Robot joints lock when a spring lifts this part into the path of a spinning star. Heights are from the brake deck, z = 0, with the part pushed down; its stroke is 2.5 mm upward.

1. Guide: 8 mm bore from z = −8 to 4.7 mm, then a roof with a 3.2 mm hole up to z = 8. The roof stops the part when raised. On the star's side the guide is cut away from z = 2 to 6 mm, to within 1.3 mm of its axis, so that the arms can pass.
2. Star: 2 mm thick, from z = 3 to 5 mm. Its arms come within 1.8 mm of the guide's axis. They must pass freely when the part is down, and be caught over at least 1.5 mm of height when it is up.
3. Spring: 4.5 mm outside, standing on z = −8, 8 mm long when the part is down; 1.2 to 1.65 N.
4. A solenoid pushes from above, at z = 13 mm. Its 1.5 g plunger rests on the part and rises with it.
5. Blow from an arm: up to about 3 kN, sideways, at 3,030 rpm.
6. It must rise within milliseconds.

We need 24,000 a year.

The pin has two diameters because the arms must pass it in one position and hit it in the other. Down, the 7.9 mm head ends at 2.2 mm, 0.8 mm under the star, and the arms pass a 3 mm stem with 0.3 mm to spare. Up, the head reaches 4.7 mm and catches the star over 1.7 mm.

A 5 mm bore, 7.5 mm deep, takes the spring and removes 1.2 g, which leaves about 3 g. With the solenoid's plunger, the weak spring has about 4.7 g to lift. With the pin up, the bore ends 0.5 mm below the star, so the arms strike solid steel. Even over the bored part's 29 mm², 3 kN is 102 MPa of shear; the hard edge contact matters more.

So it is C45, turned from bar, hardened to 48 HRC and ground to slide in the guide. The head's edge is broken by only 0.1 mm, to keep the catching height. The stem ends at 13 mm, under the solenoid.

CAD program (CadQuery, mm):

```python
"""Brake pin. z = 0 is its lower end, 7.5 mm below the brake deck when the pin is pushed down."""

import cadquery as cq

LEAD_IN = 0.5
PIN_D = 8
PIN_SUNK = 7.5
PIN_STEM_D, PIN_HEAD, PIN_TOP, PIN_BORE_D = 3, 2.2, 13, 5  # the head clears the star by 0.8 and catches it by 1.7


def brake_pin():
    """Its thick end rises into the star's path; the arms pass its stem."""
    r, head = PIN_D / 2 - 0.05, PIN_SUNK + PIN_HEAD
    return (
        cq.Workplane("XY")
        .circle(r)
        .extrude(head)
        .faces("<Z").edges().chamfer(LEAD_IN)
        .faces(">Z").edges().chamfer(0.1)
        .faces(">Z").workplane(origin=(0, 0, 0))
        .circle(PIN_STEM_D / 2)
        .extrude(PIN_TOP - PIN_HEAD)
        .faces(">Z").edges().chamfer(0.3)
        .faces("<Z").workplane(origin=(0, 0, 0))
        .hole(PIN_BORE_D, PIN_SUNK)
    )


result = brake_pin()
```
